A fire robot collects water from its supply hoses in a stainless box, and this part closes one open end of it. The box is 200 mm high and 132.7 mm deep outside, with 12.7 mm walls all round; its two front corners are square and its two rear corners have an outside radius of 36.7 mm. Supply pressure is 10 bar, a relief valve opens at 12 bar, the joint must stay tight for the vehicle's life, and 50 are needed a year.

Pressure on a flat plate decides the thickness here. The opening is 107.3 × 174.6 mm, so 12 bar pushes with 22 kN. For a plate held at its edges the peak stress is about 0.47 × 1.2 × 107.3² / t². Plate of 4.76 mm would reach 287 MPa and yield; 7.94 mm comes to 103 MPa, half the yield of stainless 304. I take 7.94 mm.

The plate covers the ends of the walls instead of fitting inside them. That makes its outline the box's own: 132.7 × 200 mm with two 36.7 mm corners. It needs no fitting, and the weld runs round the outside, where it can be seen and tested. A square edge flush with the walls would leave the weld no groove, though. The held edge carries 103 × 7.94² / 6 = 1080 N·mm per mm, which would put 720 MPa on a surface seam 3 mm deep, far past yield. So the plate has a 7 mm × 45° bevel all round its inner face, ground after cutting and filled with weld; the same moment then gives 132 MPa. Water creeps under the plate as far as the weld's root, which widens the span from 107.3 to 118.7 mm and raises both stresses by 22%: 126 MPa in the plate and 162 MPa in the weld, still below yield.

It is cut by laser from the same grade as the box, so the weld has no weaker partner. There are no holes, and both ends of the box take the same plate: its outline is the same either way up, so one is turned over and both bevels face the box.

The model, in CadQuery:

```python
"""Header end."""

import cadquery as cq

T8 = 7.94
T13 = 12.7
SHELF_Z = 575
HEADER_XS = (-1085, -965)
HEADER_TOP = 775
HEADER_BEND = 24
END_BEVEL = 7  # at 45 degrees, the weld's groove

HEADER_FRONT = HEADER_XS[1] + T13


def make_header_end():
    return (
        cq.Workplane("XY", origin=(HEADER_XS[0], SHELF_Z, 0))
        .box(HEADER_FRONT - HEADER_XS[0], HEADER_TOP - SHELF_Z, T8, centered=False)
        .edges("|Z and <X")
        .fillet(HEADER_BEND + T13)
        .faces("<Z")  # the inner face lies on z = 0
        .edges()
        .chamfer(END_BEVEL)
    )


result = make_header_end()
```
